A chain's oil pan hangs beside a gearbox on two M10 bolts, 85 mm apart, and this piece fills the 70 mm between the gearbox's milled wall and each of the pan's feet. The foot lies at the bottom of a round recess of 28 mm diameter, which the piece must enter. The pan weighs about 9 kg with its oil and can jolt with 450 N, acting downward 78 mm from the wall and about 100 mm to one side of the midpoint between the bolts; the place is oily and dirty, and the yearly number is 600.

The bolt should clamp the pan to the wall through a stiff column, so that the bolt itself isn't bent. A piece of tube, 20 mm outside and 12 inside, does that. It leaves 4 mm all round in the recess and slips over the M10 bolt with 1 mm to spare on each side.

Its ring of 201 mm² bears a bolt tension of about 25 kN with 124 MPa, against S235's yield of 235. The jolt acts beside the bolts, so the nearer spacer takes the most: up to 450 / 2 + 450 × 100 / 85 = 754 N. At the wall that is 754 × 78 = 59 N m, or 86 MPa. Together they make 210 MPa at most, which is still under the yield, and as 86 is less than 124, the joint stays shut. The length of 70 mm sets where the pan stands about its chain, which has just under 2 mm to spare on each side, so both spacers of a pair are sawn to the same stop. Nothing else is machined.

The part in CadQuery (millimetres):

```python
"""Pan spacer."""

import cadquery as cq

CASE_X = 106
CHAIN_X = 184
BATH_FOOT_HALF = 8


def make_bath_spacer():
    return cq.Workplane("XY").circle(20 / 2).circle(12 / 2).extrude(CHAIN_X - BATH_FOOT_HALF - CASE_X)


result = make_bath_spacer()
```
